This lid closes the casing of a pipette's lower half, and moves down with it to strip the tips. From the joint between them as zero, the casing's outline is a slab of 79.6 × 23 mm, its corners bevelled 3.3 mm, with a central bulge 32 mm deep, 23.6 mm wide at its face and sloping at 45° to the slab, and round ears of 8.6 mm radius centred 36 mm out; the corners of slab and bulge are rounded 1.2 mm; its wall is 1.6 mm, and each ear has a window 5.6 mm wide whose upper edge is 5.7 mm down, where the inner wall stands 42.4 mm out in the middle and 41.8 mm at 2.5 mm to either side. A collar with a 19.1 mm spigot, 6 mm long, is pressed in from above, its shoulder at 5.6 mm, and brings up to 50 N; a return spring (22.5 mm inside, 24.9 mm outside) must end at 3.6 mm, standing on a fixed neck at −12.7 mm, which must also stop the travel at 7.3 mm. The lid comes off by hand for cleaning and is autoclaved at 121 °C; yearly need 10,000.

Polypropylene suits a lid that is snapped on and off and boiled in steam. The lid continues the casing's outline to 5.6 mm height, with a 2 mm roof, and a lip inside the joint locates it.

The middle does three jobs with one tube, 22.2 mm across at the roof. It centres the spring, it holds the collar in a 19.0 mm seat 3 mm deep, and it ends at −5.4 mm. From there to the fixed neck is 7.3 mm, so the tube is the lower stop.

A catch 5 mm wide hangs in each ear. It is 9.3 mm long from roof to hook, but down to the joint it is one with the lid's 3 mm wall, so only the lower 5.7 mm can bend. It must bend 0.8 mm to pass the rounded wall. At 1.3 mm thick the strain would be 1.5 × 1.3 × 0.8 / 5.7² = 4.8%, too much for a polypropylene catch that is worked at every cleaning, where about 4% is the limit. So the catch is only about 0.8 mm thick, which gives 1.5 × 0.8 × 0.8 / 5.7² = 3.0%. That is strong enough, as the catches only carry the casing; the stripping force passes through the joint. The hook shows in the casing's window, where it can be pressed in to release.

It is injection moulded, with a slide at each end to free the hook.

The part in CadQuery (millimetres):

```python
"""Top plate. Its origin lies at the seam."""

from math import radians, tan
import cadquery as cq

EJECT = 7
CASING_Z = 33.5
SEAM_Z = 118.7
PLATE_TOP = 124.3
WALL = 1.6
CASING_ROWS = [(CASING_Z, 37, 10, 2), (SEAM_Z, 39.8, 11.5, 3.3), (PLATE_TOP, 39.6, 11.3, 3.3)]  # height, half width, half depth, bevel
BULGE_ROWS = [(65, 15), (SEAM_Z, 16), (PLATE_TOP, 15.8)]  # height, half depth
BULGE_FLAT, EAR_X, EAR_R, EAR_Z = 11.8, 36, 8.6, 106.5
CATCH_X, CATCH_Z, CATCH_W = 41.7, 113, 5
SPIGOT_D = 19
RAIL = 2
FRAME_TOP = 106


def lean(length, taper):
    """What a drafted wall moves in over this length."""
    return abs(length) * tan(radians(taper))


def turned(*points):
    """The outline (radius, height) revolved about z."""
    return cq.Workplane("XZ").polyline(points).close().revolve(360, (0, 0, 0), (0, 1, 0))


def casing_form(inset=0):
    """Casing and top plate together: a bevelled slab, a bulge on each face and an ear at each end."""
    def slab(rows):
        plans = [
            cq.Sketch()
            .rect(2 * (half_w - inset), 2 * (half_d - inset))
            .vertices().chamfer(bevel - 0.3 * inset)
            .reset()
            .vertices().fillet(1.2)
            .moved(cq.Location(cq.Vector(0, 0, z - SEAM_Z)))
            for z, half_w, half_d, bevel in rows
        ]
        return cq.Workplane("XY").placeSketch(*plans).loft(ruled=True)

    top, ear = PLATE_TOP - SEAM_Z, EAR_Z - SEAM_Z + inset
    bulge = [(z, BULGE_FLAT + 7, half_d, 7) for z, half_d in BULGE_ROWS]
    lug = turned(
        (0, ear), (EAR_R - 1.2 - inset, ear), (EAR_R - inset, 0), (EAR_R - 0.2 - inset, top), (0, top)
    ).translate((-EAR_X, 0, 0))
    return (
        slab(CASING_ROWS)
        .union(slab(bulge))
        .union(lug)
        .union(lug.rotate((0, 0, 0), (0, 0, 1), 180))
    )


top, catch = PLATE_TOP - SEAM_Z, CATCH_Z - SEAM_Z

plate = casing_form().intersect(cq.Workplane("XY").box(100, 40, 10, centered=(True, True, False)))
plate = plate.faces("<Z").edges().chamfer(0.3)
plate = plate.faces(">Z").edges().fillet(0.7)

# locating lip
lip = casing_form(WALL + 0.15).intersect(cq.Workplane("XY").box(60, 40, 3))
cavity = casing_form(3).intersect(cq.Workplane("XY").box(100, 40, 2 * (top - RAIL)))
plate = plate.union(lip).cut(cavity)

# guides the spring, and is the casing's lower stop
guide_r, guide_top, guide_end = (SPIGOT_D + 3.2) / 2, top - RAIL, FRAME_TOP + EJECT + 0.3 - SEAM_Z
guide = turned(
    (0, guide_top), (guide_r, guide_top), (guide_r - lean(guide_top - guide_end, 1), guide_end), (0, guide_end)
)
bore_r = (SPIGOT_D + 0.4) / 2
bore = turned(
    (0, top), (SPIGOT_D / 2, top), (SPIGOT_D / 2, top - 3),
    (bore_r - lean(top - 3 + 6, 1), top - 3), (bore_r, -6), (0, -6),
)
plate = plate.union(guide).cut(bore)

# catches, thin because they bend only below the seam
hook = (
    cq.Workplane("XZ")
    .polyline([
        (CATCH_X - 0.9, top - RAIL), (CATCH_X - 0.7, catch - 2.4), (CATCH_X - 0.4, catch - 2.4), (CATCH_X + 0.9, catch - 0.4),
        (CATCH_X + 0.9, catch), (CATCH_X, catch), (CATCH_X, top - RAIL),
    ])
    .close()
    .extrude(CATCH_W / 2, both=True)
)

result = plate.union(hook).union(hook.mirror("YZ"))
```
